- Fixed axle for one rear wheel of a 535 kg sweeper. No axle can run across the machine, so it is held at one end only.
- Datum: outer face of the frame's side plate; outward is positive.
- Plate and its inner patch are 14 mm thick together, of weldable steel, with a 32.3 mm hole.
- Two 6205 ball bearings (25 bore, 52 outside, 15 wide) with a spacer between them form a stack from 20 to 86 mm. A washer and an M10 screw on the axle's end hold the stack.
- Tyre centre line: 72 mm. Load there: 1,750 N, and 5,250 N over kerbs. In a skid, 1,400 N sideways at the ground, 150 mm below the axle.
- Chain pull: up to 2,470 N, at 23 mm.
- Rain and grit. 600 a year.

An overhung axle is settled by bending. The bearings fix 25 mm at the seat, and the worst section is where that seat starts, 52 mm inside the tyre's centre line: 5,250 × 52/1,534 = 178 MPa; skidding sideways, (1,400 × 150 + 1,750 × 52)/1,534 = 196 MPa. S355 leaves a factor of 1.8 and welds readily into the frame.

Inboard I step up to 32 mm. That gives the first bearing ring a 3.5 mm shoulder and keeps the stress at the plate near 120 MPa with the chain pulling. This thick part is 34 mm long: 14 mm through both plates and 20 mm out to the bearing.

The axle ends 0.5 mm short of the stack, so the washer clamps the rings and not the axle. The M10 thread is 22 mm deep and stops well before the loaded section. I turn seat and shoulder in one chucking, so that the ring sits square.

The corner between seat and shoulder lies right at the worst section. If it were sharp, repeated kerbs and skids could start a crack there that ends in a lost wheel, so I give it a 0.8 mm radius. That is close to the most the bearing allows: the 6205's inner ring has a corner of at least 1 mm, so it still seats on the shoulder.

CAD program (build123d, mm):

```python
"""Stub axle. z = 0 is the bearings' shoulder, 20 mm outside the side plate's outer face; +z points outward. PLATE_X and HUB_X count from the machine's middle."""

import math
from build123d import *

CUT = Mode.SUBTRACT
PITCH = {3: 0.5, 4: 0.7, 5: 0.8, 6: 1, 8: 1.25, 10: 1.5}


def shape(*corners):
    """A face through corners (u, v) or (u, v, radius)."""
    points, turns = [Vector(c[:2]) for c in corners], []
    for k, (p, corner) in enumerate(zip(points, corners)):
        r = corner[2] if len(corner) > 2 else 0
        a, b = (points[k - 1] - p).normalized(), (points[(k + 1) % len(points)] - p).normalized()
        half = math.radians(a.get_angle(b)) / 2
        turns.append([p + a * (r / math.tan(half)), p + (a + b).normalized() * (r / math.sin(half) - r), p + b * (r / math.tan(half))] if r > 0 else [p])
    edges = []
    for turn, following in zip(turns, turns[1:] + turns[:1]):
        if len(turn) == 3:
            edges.append(Edge.make_three_point_arc(*turn))
        if (following[0] - turn[-1]).length > 1e-6:
            edges.append(Edge.make_line(turn[-1], following[0]))
    return Face(Wire(edges))


def turned(*profile, mode=Mode.ADD):
    """Revolves corners (diameter, z) or (diameter, z, radius) about z."""
    revolve(Plane.XZ * shape(*[(p[0] / 2, *p[1:]) for p in profile]), Axis.Z, mode=mode)


PLATE_X = 344
DOUBLER_T = 8


def tapped_end(z, way, d, depth):
    """A tapped hole on the axis, going in from z; the drill runs on past the thread."""
    core, tip = round(d - PITCH[d], 1), depth + 4 * PITCH[d]
    turned((0, z), (d, z), (d, z + way * depth), (core, z + way * depth), (core, z + way * tip), (0, z + way * (tip + 0.3 * core)), mode=CUT)


HUB_X = 370
HUB_L = 66
STUB = [(30, PLATE_X - DOUBLER_T - HUB_X), (32, PLATE_X - DOUBLER_T - HUB_X + 1), (32, 0), (25, 0, 0.8), (25, HUB_L - 1.5), (23, HUB_L - 0.5)]  # the radius at the shoulder stays inside the bearing ring's corner of 1
END_THREAD = 22

with BuildPart() as axle:
    turned((0, STUB[0][1]), *STUB, (0, STUB[-1][1]))
    tapped_end(STUB[-1][1], -1, 10, END_THREAD)

result = axle.part
```
